A small air gripper moves three of these radially, and the customer screws a finger to each. Radii are from the gripper's axis with the jaw closed, heights from the slot's floor, in mm.

- Slides 2.4 outward in a hard-anodised aluminium T-slot: 10.075 wide, 4.975 high, throat 6.015, round inner end at r 1.45. Its lips are chamfered 0.2 at their lower edges, and its floor is relieved 0.4 deep over the throat's width, which leaves a land on each side.
- A cover lies at height 7.4 to 8, notched 6.6 wide from r 5.3 outward.
- Driven both ways by a steel T-hook that leans 30° toward the axis as it rises: 5.2 wide, 1.5 thick, on a 2.9 web with 2 free behind the hook. Its outer face meets floor level at r 8.6. In assembly the hook comes down from above.
- Finger face at height 11: two M3 screws 7 apart along the radius, centred on r 11.75, with a 2 mm key across between them.
- 70 N radially, 20 above that face.
- Dry and greased; 9,000 a year.

The finger's tilt is the main load: 70 N acts 28.5 mm above the middle of the foot, or 2.0 N·m. A T-section carries it, with a foot 9.9 × 4.93 mm and a neck 5.97 mm wide. Within the slot the foot's corners are only R0.2, which leaves 1.5 mm bearing on each lip; R1 would halve that.

C45 is milled from bar, hardened, ground on the sliding faces and plated. A relief 0.6 × 0.15 mm along each root of the neck lets the wheel run out.

The hook's groove follows the 30° slope and is 1.6 mm wide for a 1.5 mm hook. Near the top of the foot its retaining lips lie further in than the neck, so the foot runs on 2.5 mm under the cover. That toe tapers to clear the slot's round end. The groove's throat flares at the top to catch the hook in assembly.

The model, in CadQuery:

```python
"""Jaw: x runs outward from the inner end of the finger face, which lies at r 5.75 when closed; z runs up from the foot's underside."""

import math
import cadquery as cq

M3 = (3, 0.5, 2.5)
DRILL_POINT = 118
MOUTH = 0.2  # chamfer at the mouths of holes and slots
WEDGE_ANGLE = 30
SLOPE = math.tan(math.radians(WEDGE_ANGLE))
JAW_L, JAW_H = 12, 11
NECK_W = 5.97  # 6 h9 when plated
FOOT_W, FOOT_H = 9.9, 4.93
HEEL_ROUND, NECK_ROUND, END_ROUND = 1, 0.8, 0.4  # corners of the foot at its outer end, of the neck, and round both ends
FOOT_ROUND = 0.2  # within the slot the foot's corners are only broken: it bears on 1.5 of each lip and 1.7 of each land
ROOT_RELIEF_H, ROOT_RELIEF_DEPTH = 0.6, 0.15  # run-out for the grinding wheel, along each root of the neck
FINGER_PITCH = 7  # two M3 holes for the finger
FINGER_THREAD, FINGER_DRILL = 6, 6.8  # their depths
KEY_W, KEY_DEPTH = 2.02, 2  # cross slot, 2 H9 when plated, which locates the finger
FINGER_X = (JAW_L / 2 - FINGER_PITCH / 2, JAW_L / 2 + FINGER_PITCH / 2)
TOE_L = 2.5  # the foot runs on under the end plate
TOE_TAPER_L, TOE_ANGLE = 2.9, 30  # its corners lead it into the slot and clear the slot's round end
TOE_LEAD = 0.5  # its top edge leads it under the lips, at the same angle
GROOVE_X = 2.9  # where the T-groove's floor leaves the underside; at the top it runs out into the neck's inner end
GROOVE_W, GROOVE_T, GROOVE_THROAT, LIP_T = 6, 1.6, 3.2, 1.5
FLARE_AT, FLARE_ANGLE = 6, 30  # the throat opens toward its mouth, from so far up the slope


def point_length(d):
    """Length of a twist drill's point."""
    return d / 2 / math.tan(math.radians(DRILL_POINT / 2))


def mirrored(half):
    """An outline that is symmetric about its second axis, from its right half."""
    return [*half, *[(-u, v) for u, v in reversed(half)]]


def wedge_plane(x):
    """The sloped plane through (x, 0, 0): its x runs up the slope, its z outward."""
    return cq.Plane(origin=(x, 0, 0), xDir=(-SLOPE, 0, 1), normal=(1, 0, SLOPE))


def tapped_hole(thread, depth, drilled):
    """The room of a blind tapped hole with a chamfered mouth, down from z = 0."""
    r, core = thread[0] / 2, thread[2] / 2
    tip = drilled + point_length(2 * core)
    return (
        cq.Workplane("XZ")
        .polyline([(0, -tip), (core, -drilled), (core, -depth), (r, -depth), (r, -MOUTH), (r + MOUTH, 0), (0, 0)])
        .close()
        .revolve(360, (0, 0), (0, 1))
    )


def jaw_foot():
    """The foot from toe to heel, where its corners taper down to the rounder ones of the outer end."""
    heel = cq.Workplane("YZ", origin=(JAW_L - END_ROUND, 0, FOOT_H / 2))
    length = TOE_L + JAW_L - END_ROUND
    broken = cq.Sketch().rect(FOOT_W, FOOT_H).vertices().fillet(FOOT_ROUND).reset()
    rounded = cq.Sketch().rect(FOOT_W, FOOT_H).vertices().fillet(HEEL_ROUND).reset()
    taper = heel.placeSketch(rounded).extrude(-length, taper=-TOE_ANGLE)
    return heel.placeSketch(broken).extrude(-length).intersect(taper)


# T-section with rounded ends, and the tapered toe
foot, neck = FOOT_W / 2, NECK_W / 2
jaw = (
    cq.Workplane("YZ")
    .polyline(mirrored([(foot, 0), (foot, FOOT_H), (neck, FOOT_H), (neck, JAW_H)]))
    .close()
    .extrude(JAW_L)
    .edges("|X and (<Y or >Y)")
    .fillet(HEEL_ROUND)
    .edges("|X and >Z")
    .fillet(NECK_ROUND)
    .faces("<X or >X")
    .edges()
    .fillet(END_ROUND)
    .union(jaw_foot())
)
toe_slope = math.tan(math.radians(TOE_ANGLE))
x, run = TOE_TAPER_L - TOE_L, 2 * TOE_L
for side in (-1, 1):
    jaw = jaw.cut(
        cq.Workplane("XY")
        .polyline([(x, side * foot), (x - run, side * (foot - run * toe_slope)), (x - run, side * foot)])
        .close()
        .extrude(FOOT_H)
    )
x, run = TOE_LEAD - TOE_L, 2 * TOE_LEAD
jaw = jaw.cut(
    cq.Workplane("XZ")
    .polyline([(x, FOOT_H), (x - run, FOOT_H - run * toe_slope), (x - run, FOOT_H)])
    .close()
    .extrude(FOOT_W, both=True)
)

# Grinding relief along both roots of the neck
jaw = jaw.cut(
    cq.Workplane("YZ")
    .pushPoints([(side * NECK_W / 2, FOOT_H + ROOT_RELIEF_H / 2) for side in (-1, 1)])
    .rect(2 * ROOT_RELIEF_DEPTH, ROOT_RELIEF_H)
    .extrude(JAW_L)
)

# Cross slot and threads for the finger
jaw = jaw.cut(
    cq.Workplane("XZ", origin=(JAW_L / 2, 0, JAW_H))
    .polyline(mirrored([(KEY_W / 2, -KEY_DEPTH), (KEY_W / 2, -MOUTH), (KEY_W / 2 + 2 * MOUTH, MOUTH)]))
    .close()
    .extrude(NECK_W, both=True)
)
finger_hole = tapped_hole(M3, FINGER_THREAD, FINGER_DRILL)
for x in FINGER_X:
    jaw = jaw.cut(finger_hole.translate((x, 0, JAW_H)))

# Sloped toe, and the T-groove for the cam's hook
floor = cq.Workplane(wedge_plane(GROOVE_X))
for below, width, depth in ((0, GROOVE_W, GROOVE_T), (GROOVE_T, GROOVE_THROAT, LIP_T), (GROOVE_T + LIP_T, 2 * FOOT_W, TOE_L)):
    jaw = jaw.cut(floor.workplane(offset=-below).rect(2 * JAW_H, width).extrude(-depth))
mouth = GROOVE_THROAT / 2 + LIP_T * math.tan(math.radians(FLARE_ANGLE))
jaw = jaw.cut(
    floor.workplane(offset=-GROOVE_T)
    .polyline([
        (FLARE_AT, -GROOVE_THROAT / 2),
        (FLARE_AT + LIP_T, -mouth),
        (FLARE_AT + LIP_T, mouth),
        (FLARE_AT, GROOVE_THROAT / 2),
    ])
    .close()
    .extrude(-LIP_T)
)

result = jaw
```
